This base carries the lower hand slide of a glue machine, with column and head above it: about 3 kg. If the needle hits a part, 7.8 N m at plate level tips it front to back.

Datum: slide centre on the machine plate; x right, y back, z up.

- Plate screws: M5 from below at x ±28, y -42 and 27.
- Two slide end blocks, 50 wide and 10 thick, stand at z 23.5 with inner faces at y ±55. Their M4 threads open downward at x ±8.5, y ±60.
- The slider between them is 64 wide and 50 long, with its underside at z 24. It moves ±28.5.
- Its side wings pass overhead at z 37.
- An M6 clamp stud leaves the slider to the right at z 33.5 and travels with it.

Indoor bench, occasional glue drips. 300 a year.

The base must hold both end blocks at one height and let the slider, its wings and the clamp stud pass. It is milled from one piece of aluminium 6061-T6, because a single cut then makes the seat for both blocks.

A 66 mm channel with its floor at z 23.5 leaves 1 mm on each side of the slider and 0.5 mm below it. The 9 mm side walls stop at z 36, 1 mm under the wings. The right wall is cut down to z 30 over 66 mm. The stud sweeps 63 mm, so it has 1.5 mm at each end.

The end blocks stand on 6 mm noses that project from the body, so their countersunk screws go in from below. Corners beside the noses keep a 5.5 mm cutter radius.

Plate threads are M5, 13 mm deep. Tipping pulls one pair with 7.8 / 0.069 = 113 N, which is little for M5. A shallow relief runs along the right front lower edge.

The model, in build123d:

```python
"""Pedestal."""

import math
from typing import NamedTuple
from build123d import *

DOWN = (0, 0, -1)
RIGHT = (1, 0, 0)
SIDES = (-1, 1)
PITCH = {3: 0.5, 4: 0.7, 5: 0.8, 6: 1, 8: 1.25, 10: 1.5}
CLEARANCE = {3: 3.4, 4: 4.5, 5: 5.5, 6: 6.6}
SUNK_HEAD = 2.24  # ISO 10642, times the thread
DRILL_POINT = 140
LEAD_IN = 0.4


class Holes(NamedTuple):
    """Like holes that are drilled from the face whose normal is way."""
    kind: str
    way: tuple
    at: list
    d: float
    depth: float
    blind: bool = False
    counterbore: tuple = None
    countersink: float = 0
    core_depth: float = 0
    both_ends: bool = False
    stretch: float = 0


def drilled(way, at, d, depth, **more):
    return Holes("drill", way, at, d, depth, **more)


def for_sunk_screws(way, at, m, depth):
    return drilled(way, at, CLEARANCE[m], depth, countersink=SUNK_HEAD * m)


def tapped(way, at, m, depth, blind=True, core_depth=0):
    return Holes("tap", way, at, m, depth, blind, core_depth=core_depth or depth + 2 * PITCH[m] * blind)


SLIDE_W = 50
SLIDE_SPAN = 110
BLOCK_T = 10
BLOCK_SCREW_PITCH = 17
BLOCK_SCREWS = [(side * BLOCK_SCREW_PITCH / 2, end * (SLIDE_SPAN + BLOCK_T) / 2) for end in SIDES for side in SIDES]
PEDESTAL_W = 84
PEDESTAL_Y = (-SLIDE_SPAN / 2, 40)
PEDESTAL_H = 36
PEDESTAL_FLOOR = 23.5
PEDESTAL_WALL = 9
NOSE_T = 6
STUD_NOTCH_L = 66
STUD_NOTCH_Z = 30
RELIEF_L = 50
RELIEF_W = 6
RELIEF_H = 4
MILL_CORNER = 5.5  # inside corners keep the cutter's radius
PEDESTAL_THREADS = tapped(DOWN, [(side * 28, y, 0) for side in SIDES for y in (-42, 27)], 5, 13)
PEDESTAL_BLOCK_HOLES = for_sunk_screws(DOWN, [(x, y, PEDESTAL_FLOOR - NOSE_T) for x, y in BLOCK_SCREWS], 4, NOSE_T)
CUT = Mode.SUBTRACT


def across(width):
    return -width / 2, width / 2


def block(xs, ys, zs, mode=Mode.ADD):
    with Locations((min(xs), min(ys), min(zs))):
        Box(abs(xs[1] - xs[0]), abs(ys[1] - ys[0]), abs(zs[1] - zs[0]), align=Align.MIN, mode=mode)


def outline(points, plane=Plane.XY):
    """A face inside the points; a third number is the radius of the arc that ends there."""
    with BuildSketch() as face:
        with BuildLine():
            for a, b in zip(points, [*points[1:], points[0]]):
                RadiusArc(a[:2], b[:2], b[2]) if len(b) > 2 else Line(a[:2], b[:2])
        make_face()
    return plane * face.sketch


def drill(*tables):
    for holes in tables:
        r = holes.d / 2
        core = r - {"tap": PITCH.get(holes.d, 0) / 2, "ream": 0.1}.get(holes.kind, 0)
        mouth = holes.countersink / 2 or (r + LEAD_IN if holes.kind in ("seat", "ream") else 0)
        if holes.counterbore:
            wide, sunk = holes.counterbore[0] / 2, holes.counterbore[1]
            section = [(0, 0), (wide + LEAD_IN, 0), (wide, -LEAD_IN), (wide, -sunk), (r, -sunk)]
        else:
            section = [(0, 0), (mouth, 0), (r, r - mouth)] if mouth else [(0, 0), (r, 0)]
        section += [(r, LEAD_IN - holes.depth), (mouth, -holes.depth)] if holes.both_ends else [(r, -holes.depth)]
        if holes.blind and holes.kind != "seat":
            point = core / math.tan(math.radians(DRILL_POINT / 2))
            section += [(core, -holes.depth), (core, -holes.core_depth), (0, -holes.core_depth - point)]
        else:
            section.append((0, -holes.depth))
        if holes.stretch:
            section = [(0, 0), (mouth, 0), (r - LEAD_IN, -2 * LEAD_IN), (0, -2 * LEAD_IN)]
            with BuildSketch(*[Plane(at, RIGHT, holes.way) for at in holes.at]) as slots:
                SlotCenterToCenter(2 * holes.stretch, holes.d)
            extrude(slots.sketch, -holes.depth, mode=CUT)
        tool = Solid.revolve(outline(section, Plane.XZ).face(), 360, Axis.Z)
        with Locations(*[Plane(at, z_dir=holes.way) for at in holes.at]):
            add(tool, mode=CUT)


with BuildPart() as pedestal:
    block(across(PEDESTAL_W), PEDESTAL_Y, (0, PEDESTAL_H))
    block(across(SLIDE_W), across(SLIDE_SPAN + 2 * BLOCK_T), (PEDESTAL_FLOOR - NOSE_T, PEDESTAL_FLOOR))
    fillet([e for e in pedestal.edges().filter_by(Axis.Z) if abs(e.center().X) < PEDESTAL_W / 2
            and abs(e.center().Y) <= SLIDE_SPAN / 2], MILL_CORNER)
    block(across(PEDESTAL_W - 2 * PEDESTAL_WALL), PEDESTAL_Y, (PEDESTAL_FLOOR, PEDESTAL_H), CUT)
    block((0, PEDESTAL_W), across(STUD_NOTCH_L), (STUD_NOTCH_Z, PEDESTAL_H), CUT)
    with BuildSketch(), Locations((PEDESTAL_W / 2, PEDESTAL_Y[0])):
        RectangleRounded(2 * RELIEF_W, 2 * RELIEF_L, MILL_CORNER)
    extrude(amount=RELIEF_H, mode=CUT)
    drill(PEDESTAL_THREADS, PEDESTAL_BLOCK_HOLES)

result = pedestal.part
```
